The neck of a robot's welding torch carries current, shielding gas and wire from a clamp to the front end, at an angle.

Distances run along the axis from the rear end:
- A socket of 16.1 mm bore takes the first 36 mm. It is slit, and clamps, from 22 mm on.
- An O-ring of 1.5 mm cord in the socket, at 16 mm, seals on the neck and must keep the gas from the slits. Its groove is 18.4 mm across.
- A 3 mm cross pin, at 3 mm, must fix the roll angle. It stands on the side away from which the neck bends.
- The clamp's M5 screw crosses at 29 mm, square to the neck and parallel to the bend plane, with its axis 10 mm from the neck's axis, on the left as seen from the rear with the cross pin on top. It must keep the neck from dropping out.
- The front axis leans 25° and meets the rear axis at 99 mm. The front end is 62 mm beyond that point.
- The front fitting has an M12 × 1 stud, 14 mm long, and a 16 mm shoulder.
- A 16 mm bore insulating sleeve covers the neck.
- A 3.5 mm wire liner and 15 l/min of gas pass inside.
- 350 A at 60% duty.
- 500 a year.

Current, gas and wire all follow the same bent path, so the neck is one copper tube: 16 mm outside to suit socket and sleeve, with a 3 mm wall. The wall's section is π/4 × (16² − 10²) = 123 mm², or 2.9 A/mm² at 350 A; at the front thread 88 mm² is left, or 4.0 A/mm². The 10 mm bore leaves ample room for gas round the liner.

The 25° bend has an 80 mm radius, five diameters, which is gentle on both tube and liner. It leaves 81 mm straight at the rear, beyond the socket.

The front is tapped M12 × 1 for 16 mm, with 2 mm of wall outside the thread.

Two small cuts locate the neck. An open notch at the rear slides over the cross pin. A flat 0.8 mm deep lets the clamp screw pass within the neck's outline, so the neck can't fall out while that screw is in. Both are cut after bending, because they must agree with the bend's plane.

The socket's O-ring stands in to 18.4 − 2 × 1.5 = 15.4 mm before the neck enters, so a plain 16 mm end and the edges of its notch would catch the ring 0.3 mm deep and cut it. The first 5.5 mm are therefore turned down to 14.5 mm, which takes the 5 mm long notch through the ring with 0.45 mm to spare all round. A cone at 20° to the axis, 2.1 mm long, then spreads the ring, which comes to rest on the full 16 mm. This end is turned before bending, while the tube still runs true in a lathe.

The part in CadQuery (millimetres):

```python
"""Neck. Its rear end is at Z = -223, and it runs down from there; the front bends toward -X, the cross pin is at +X and the clamp screw at +Y."""

import math
import cadquery as cq

FIT = 0.02                      # a spigot is this much under its seat

NECK_D, NECK_WALL, NECK_TOP, NECK_KNEE, NECK_ANGLE, NECK_R, NECK_END = 16, 3, -223, -322, 25, 80, 62
KEY_D = 3
KEY_Z = -226
PINCH_AT = (10, -252)
NECK_LEAD_D, NECK_LEAD_Z = 14.5, KEY_Z - 2.5  # the rear end is turned down past the notch, whose edges so miss the socket's O-ring; a 20 degree cone then spreads the ring
NECK_LEAD = [(NECK_LEAD_D / 2, NECK_TOP + 1), (NECK_D / 2 + 1, NECK_TOP + 1),
             (NECK_D / 2 + 1, NECK_LEAD_Z - (NECK_D / 2 + 1 - NECK_LEAD_D / 2) / math.tan(math.radians(20))), (NECK_LEAD_D / 2, NECK_LEAD_Z)]
TIP_THREAD = (12, 1)
STUD_END = 14 - NECK_END


def along_neck(bore, d, top):
    """A tube that follows the neck's bend."""
    angle = math.radians(NECK_ANGLE)
    tangent = NECK_R * math.tan(angle / 2)
    path = (
        cq.Workplane("XZ")
        .moveTo(0, top)
        .lineTo(0, NECK_KNEE + tangent)
        .tangentArcPoint((-tangent * math.sin(angle), NECK_KNEE - tangent * math.cos(angle)), relative=False)
        .lineTo(-NECK_END * math.sin(angle), NECK_KNEE - NECK_END * math.cos(angle))
    )
    return cq.Workplane("XY", origin=(0, 0, top)).circle(d / 2).circle(bore / 2).sweep(path)


def round_body(profile):
    """A profile (r, z) turned about Z."""
    return cq.Workplane("XZ").polyline(profile).close().revolve(360, (0, 0, 0), (0, 1, 0))


# tip holder
thread_d, pitch = TIP_THREAD
drill_d = thread_d - pitch
thread_floor = STUD_END + 2
drill_floor = thread_floor + 3 * pitch
neck_thread = (
    round_body([
        (0, drill_floor + 0.3 * drill_d),
        (drill_d / 2, drill_floor),
        (drill_d / 2, thread_floor),
        (thread_d / 2, thread_floor),
        (thread_d / 2, -NECK_END),
        (0, -NECK_END),
    ])
    .rotate((0, 0, 0), (0, 1, 0), NECK_ANGLE)
    .translate((0, 0, NECK_KNEE))
)

# notch for the cross pin
neck_notch = (
    cq.Workplane("XY")
    .box(NECK_WALL + 2, KEY_D + FIT, NECK_TOP - (KEY_Z - 2), centered=(False, True, False))
    .translate((NECK_D / 2 - NECK_WALL - 1, 0, KEY_Z - 2))
)

# flat for the pinch screw
neck_flat = (
    cq.Workplane("XY")
    .box(10, NECK_D / 2 - (PINCH_AT[0] - 2.8), 5, centered=(True, False, True))
    .translate((0, PINCH_AT[0] - 2.8, PINCH_AT[1]))
)

neck = (
    along_neck(NECK_D - 2 * NECK_WALL, NECK_D, NECK_TOP)
    .cut(neck_thread)
    .cut(round_body(NECK_LEAD))
    .cut(neck_notch)
    .cut(neck_flat)
)

result = neck
```
